A machine's two side frames are tied together at the front by this bar, and people will lift the machine by it. Datum: bar's centre line in y, height z above the work table, in mm.

- It fits between two posts whose faces are 462.4 apart, and sets that distance.
- Two M4 screws come through each post at y = ±5, z = 50, and reach 9 beyond its face.
- Work slides beneath: keep z below 25 free.
- A tool passes behind at y = 20, and a block passes above at z = 85. The machine's front skin is at y = -13.
- Lifting load: 300 N in the middle, which is half of a 21 kg machine, almost tripled for a jerk.
- Quantity: 100 a year.

A lift of 300 N in the middle of 462 mm gives 300 × 462 / 4 = 34,700 N mm. A solid aluminium bar 20 wide and 25 high, with its long edges rounded to 2 mm, has a section modulus of 2,043 mm³, so the stress is 17 MPa and the bar bends 0.35 mm. A tube would be lighter, but it would need plugs to take the end screws.

The bar's underside is 30 mm above the table, and its top is 5 mm above the screws.

The four long edges are rounded to 2 mm, because square ones would dig into the fingers of whoever lifts the machine.

The length decides whether the frame is square, so both ends are milled to 462.4 mm instead of being left as sawn. Each end has two M4 threads 11 mm deep, drilled and tapped in a jig. They take the 9 mm of screw with 2 mm to spare.

The model, in CadQuery:

```python
"""Front bar. The origin is the middle of its underside, so z = 0 here is 30 mm above the work table."""

import cadquery as cq

SHEET_T = 1.2  # thickness of the sheet covers, which lie on the posts' inner faces and narrow the opening
OPENING = 460
BAR_W = 20
BAR_H = 25
BAR_EDGE_R = 2  # spares the fingers that lift the machine
BAR_SCREW_PITCH = 10
BAR_SCREW_Z = 20
BAR_L = OPENING + 2 * SHEET_T
THREAD_D = 4
THREAD_PITCH = 0.7
THREAD_DEPTH = 11

bar = (
    cq.Workplane("XY")
    .box(BAR_L, BAR_W, BAR_H, centered=(True, True, False))
    .edges("|X")
    .fillet(BAR_EDGE_R)  # the four long edges
)

# two tapped holes in each end; the core hole goes deeper than the thread
for end in ("<X", ">X"):
    for diameter, depth in (
        (THREAD_D, THREAD_DEPTH),
        (THREAD_D - THREAD_PITCH, THREAD_DEPTH + 2 * THREAD_PITCH),
    ):
        bar = (
            bar.faces(end)
            .workplane(origin=(0, 0, BAR_SCREW_Z))
            .rarray(BAR_SCREW_PITCH, 1, 2, 1)
            .hole(diameter, depth)
        )

result = bar
```
